The top eye of a robot's suspension damper sits between two upright plates under the wheel arch. Design the plate. Measure outward from the backbone wall's outer face and down from the arch's flat underside.

- Damper axis: 65 mm out and 45 mm down, M10 bolt.
- Gap between the two plates: 24.4 mm. A sleeve of 15.9 mm diameter is clamped in it.
- Backbone wall: 3 mm steel, may be slotted. Arch: 1.9 mm sheet, too thin to take the load alone.
- A cross plate, 40 mm deep, stands under the arch with its near face 100 mm out, and ties into the arch's slopes.
- Largest damper force: 6.4 kN on the pair, pushing up and leaning 21° toward the wall.
- The wall and arch are welded in their corner.
- Outdoor use; 720 plates a year.

A force of 3.2 kN per plate pushes up into thin sheet, so the plate's main task is to pass it on to stiffer neighbours. I run it along the arch from the wall to the cross plate. It then has a weld on the wall, a long one under the arch and one on the cross plate.

It is laser cut from 4.76 mm S355. At the wall it reaches 65 mm down, and at the far end it matches the cross plate's 40 mm. Between them the lower edge wraps the pivot with a 16 mm radius, which leaves 10.75 mm of metal round the 10.5 mm hole. Bolt on plate, 3.2 kN over 10 × 4.76 mm is 67 MPa.

A 20 mm tab, 35 mm below the arch, enters the wall and sets height and spacing for welding. The top inner corner is cut off by 4 mm to clear the weld between wall and arch. The face round the hole is masked from paint, since the sleeve is clamped there.

The part in build123d (millimetres):

```python
"""Damper lug. x runs outward from the robot's middle and y up from the ground: the wall's outer face is at x = 120, the arch's flat underside at y = 495."""

from math import acos, atan2, cos, degrees, hypot, radians, sin
from build123d import *

PLATE = 3.04
LUG = 4.76
CLEAR = {3: 3.4, 4: 4.5, 5: 5.5, 6: 6.6, 8: 8.4, 10: 10.5}  # clearance holes
ARCH_Z = 495
TUB_X = 120
TAB = 20
DAMPER_TAB_Z = 460
LUG_EAR = 16
DAMPER_TOP, BRIDGE_X, BRIDGE_DEPTH = (185, 450), 220, 40  # the bridge takes the damper's force to the arch's slopes


def outline(points, plane=Plane.XY, radius=0):
    with BuildSketch(plane) as sketch:
        Polygon(*points, align=None)
        if radius:
            fillet(sketch.vertices(), radius)
    return sketch.sketch


def wrapped(corners, plane=Plane.XY):
    """The outline that runs counterclockwise round corners (x, y, radius), by arcs and their tangents."""
    def normal(a, b):
        return degrees(atan2(b[1] - a[1], b[0] - a[0]) - acos((a[2] - b[2]) / hypot(b[0] - a[0], b[1] - a[1])))

    normals = [normal(a, b) for a, b in zip(corners, corners[1:] + corners[:1])]
    with BuildSketch(plane) as sketch:
        with BuildLine():
            for a, b, before, after in zip(corners, corners[1:] + corners[:1], normals[-1:] + normals, normals):
                if a[2]:
                    CenterArc(a[:2], a[2], before, (after - before) % 360)
                Line(*((x + r * cos(radians(after)), y + r * sin(radians(after))) for x, y, r in (a, b)))
        make_face()
    return sketch.sketch


def slab(points, thickness, plane=Plane.XY, radius=0, mode=Mode.ADD):
    extrude(outline(points, plane, radius), amount=thickness, dir=plane.z_dir, mode=mode)


def box_outline(width, height, x=0, y=0):
    return [(x - width / 2, y - height / 2), (x + width / 2, y - height / 2), (x + width / 2, y + height / 2), (x - width / 2, y + height / 2)]


def holes(places, diameter, reach=15):
    """Holes at these places, reach to either side."""
    with Locations(*places):
        Cylinder(diameter / 2, 2 * reach, mode=Mode.SUBTRACT)


def lug_tab(z):
    slab(box_outline(PLATE, TAB, TUB_X - PLATE / 2, z), LUG)


x, z = DAMPER_TOP
with BuildPart() as part:
    extrude(wrapped([(TUB_X, ARCH_Z - 4, 0), (TUB_X, z - 20, 0), (x, z, LUG_EAR), (BRIDGE_X, ARCH_Z - BRIDGE_DEPTH, 0),
                     (BRIDGE_X, ARCH_Z, 0), (TUB_X + 4, ARCH_Z, 0)]), amount=LUG)
    lug_tab(DAMPER_TAB_Z)
    holes([Pos(x, z)], CLEAR[10])

result = part.part
```
